The tube round a small servo motor's stator: it holds the stator, joins both ends and carries off 125 W. 5,000 a year. Datum: front face and axis; y is up, x to the right seen from the rear.

- Stator: steel, 60.1 mm across, from 30 to 100 mm; 6.5 N m peak, about 100 K of warming.
- Front flange: spigot for a 60.5 mm bore, 6 mm long; M4 screws on a 68 mm circle at 30°, 120°, 210° and 300°, reaching 8.2 mm in.
- Rear housing at 139 mm: spigot for a 59 mm bore, 6 mm long; M3 screws at (±28, ±16.5), reaching 8.5 mm in; 3 mm dowel at (17, -28.5), 6 mm deep.
- Both spigots carry O-rings standing 0.3 mm proud.
- Machine bolts: 8.5 mm heads on a 75 mm circle at 45°, against the flange.
- Terminal box: 54 mm wide, seated 32.1 mm above the axis from 102.5 mm rearward; 14 mm lead hole at 118 mm; M3 screws at x = ±11, 119.5 mm.

The bolt heads come within 33.25 mm of the axis, yet the screws need metal outside the bore. I draw four slabs, 65 mm across, with diagonal flats at 32.7 mm between them, which clears the heads by 0.55 mm. The outline is constant, so the part is a length of its own 6063 extrusion. A casting drawn lengthwise would taper by 2.4 mm a side at 1°.

The stator seat is bored to 60 mm, a 0.1 mm shrink fit with 2.5 mm of wall under the slabs. Heat takes 60 × 11×10⁻⁶ × 100 = 0.066 mm of it, so retaining compound goes in too. The 60.5 mm front bore lets the stack pass, and the step to 59 mm stops it at 100 mm.

Both mouths open by 0.6 mm a side on a 20° taper, twice what the O-rings stand proud. The top is milled down by 0.4 mm as the box's seat, with the lead hole and two threads inside it.

The part in build123d (millimetres):

```python
"""Main housing. Its origin is on the axis at the front face, z to the rear.

Stations such as STACK_AT and SEAM_AT count from the flange's mounting face, 8 mm ahead of that origin.
"""

import math
from build123d import *

LEAD_IN = 0.5  # the stator's seat starts this far ahead of the stack
PITCH = {2.5: 0.45, 3: 0.5, 4: 0.7}
FLANGE_THICK = 8
FLANGE_SCREW_PCD, FLANGE_SCREW_ANGLE = 68, 30
MOUTH, LEAD_ANGLE = 0.6, 20  # each bore opens by twice what its ring stands proud, on a taper
BODY_SIDE, SLAB_WIDE, SLAB_CHAMFER, CORNER_FLATS, BODY_ROUND = 65, 42, 1.5, 65.4, 1
SEAM_AT = 147
SEAM_CHAMFER = 0.4
HOUSING_LONG = SEAM_AT - FLANGE_THICK
HOUSING_FRONT_BORE, HOUSING_REAR_BORE = 60.5, 59  # the stator clears the first, and the step of the second stops it
DOWEL_AT = (17, -28.5)
DOWEL_D = 3
DOWEL_DEEP = 6
DOWEL_DRILL, DOWEL_DRILLED = 2.8, 7.5
BOX_SEAT = 0.4  # milled off both housings under the box, to one height above their bores
TIE_X = 28
TIE_Y = 16.5
STATOR_D = 60
STACK_AT = 38
SHEET = 0.35
SHEETS = 200
STACK_LONG = SHEET * SHEETS
STACK_END = STACK_AT + STACK_LONG
WAY_D, WAY_DEEP, FRONT_WAY_AT, REAR_WAY_AT = 14, 5.5, 126, 174  # front: phases and thermistors; rear: encoder and brake
CORE_LEAD = 1.8
BOX_AT = 151
BOX_WIDE = 54
BOX_LONG = 81
BASE_SCREW_X, BASE_SCREW_YS = 11, (-23.5, 25)
FLANGE_TAP, TIE_TAP = (4, 10, 12), (3, 10, 11.5)
FROM_TOP = (Align.CENTER, Align.CENTER, Align.MAX)


def polar(r, angle):
    return (r * math.cos(math.radians(angle)), r * math.sin(math.radians(angle)))


def circle_of(pcd, count, start):
    return [polar(pcd / 2, start + 360 * k / count) for k in range(count)]


def corners(x, y):
    return [(x, y), (-x, y), (-x, -y), (x, -y)]


def mirrored(half):
    """A symmetric outline from its right half, listed upward."""
    return half + [(-x, y) for x, y in reversed(half)]


def lean(depth, degrees):
    return depth * math.tan(math.radians(degrees))


FLANGE_SCREWS = circle_of(FLANGE_SCREW_PCD, 4, FLANGE_SCREW_ANGLE)
TIE_SCREWS = corners(TIE_X, TIE_Y)
BASE_SCREWS = [(x, y) for y in BASE_SCREW_YS for x in (-BASE_SCREW_X, BASE_SCREW_X)]
WAYS = [(0, FRONT_WAY_AT - BOX_AT), (0, REAR_WAY_AT - BOX_AT)]


def turned(points):
    """A body of revolution about z from (diameter, z) points."""
    with BuildPart() as body:
        with BuildSketch(Plane.XZ):
            with BuildLine():
                Polyline(*[(d / 2, z) for d, z in points], close=True)
            make_face()
        revolve(axis=Axis.Z)
    return body.part


def tapped(plane, places, tap):
    """Blind tapped holes that go in against the plane's normal, each with the room that its tap drill leaves."""
    d, thread, drilled = tap
    core = d - PITCH[d]
    hole = turned([(0, 0), (d, 0), (d, -thread), (core, -thread), (core, -drilled), (0, -drilled - 0.18 * core)])
    return [plane.location * Pos(*place) * hole for place in places]


def mouth(bore, face, way):
    """(diameter, z) points of the taper that leads an O-ring into a bore, from the face inward."""
    return [(bore + 2 * MOUTH, face), (bore, face + way * round(MOUTH / lean(1, LEAD_ANGLE), 1))]


def body_section():
    """The outline that this housing and the rear one share."""
    side, slab = BODY_SIDE / 2, SLAB_WIDE / 2
    root = CORNER_FLATS / math.sqrt(2) - slab
    corner = [(side, slab - SLAB_CHAMFER), (side - SLAB_CHAMFER, slab), (root, slab), (slab, root), (slab, side - SLAB_CHAMFER), (slab - SLAB_CHAMFER, side)]
    with BuildSketch() as section:
        Polygon(*mirrored([(x, -y) for x, y in reversed(corner)] + corner), align=None)
        fillet(section.vertices(), BODY_ROUND)
    return section.sketch


def top_of_body(station):
    """The body's upper face, in a piece whose origin lies at that station; from the box's middle, x runs to the left seen from the rear, and y rearward."""
    return Plane((0, BODY_SIDE / 2, BOX_AT - station), x_dir=(-1, 0, 0), z_dir=(0, 1, 0))


def box_seat(station, way, screws):
    """What is cut from a housing under the box: its seat, a way for the leads and two M3 threads, these inside one gasket."""
    with BuildPart() as cut:
        with Locations(top_of_body(station)):
            Box(BOX_WIDE, BOX_LONG, BOX_SEAT, align=FROM_TOP)
            with Locations(way):
                Cylinder(WAY_D / 2, WAY_DEEP, align=FROM_TOP)
            with Locations(*screws):
                Cylinder(3 / 2, BODY_SIDE / 8, align=FROM_TOP)
    return cut.part


STATOR_SEAT = (STACK_AT - FLANGE_THICK - LEAD_IN, STACK_END - FLANGE_THICK)
HOUSING_BORE = [*mouth(HOUSING_FRONT_BORE, 0, 1), (HOUSING_FRONT_BORE, STATOR_SEAT[0] - CORE_LEAD), (STATOR_D, STATOR_SEAT[0]), (STATOR_D, STATOR_SEAT[1]),
                (HOUSING_REAR_BORE, STATOR_SEAT[1]), *reversed(mouth(HOUSING_REAR_BORE, HOUSING_LONG, -1))]

with BuildPart() as housing:
    extrude(body_section(), amount=HOUSING_LONG)
    chamfer(housing.edges().group_by(Axis.Z)[-1], SEAM_CHAMFER)
    add(turned([(0, 0), *HOUSING_BORE, (0, HOUSING_LONG)]), mode=Mode.SUBTRACT)
    add(tapped(Plane.XY.rotated((180, 0, 0)), [(x, -y) for x, y in FLANGE_SCREWS], FLANGE_TAP), mode=Mode.SUBTRACT)
    add(tapped(Plane.XY.offset(HOUSING_LONG), TIE_SCREWS, TIE_TAP), mode=Mode.SUBTRACT)
    with Locations((*DOWEL_AT, HOUSING_LONG)):
        Hole(DOWEL_D / 2, DOWEL_DEEP)
        Hole(DOWEL_DRILL / 2, DOWEL_DRILLED)
    add(box_seat(FLANGE_THICK, WAYS[0], BASE_SCREWS[:2]), mode=Mode.SUBTRACT)

result = housing.part
```
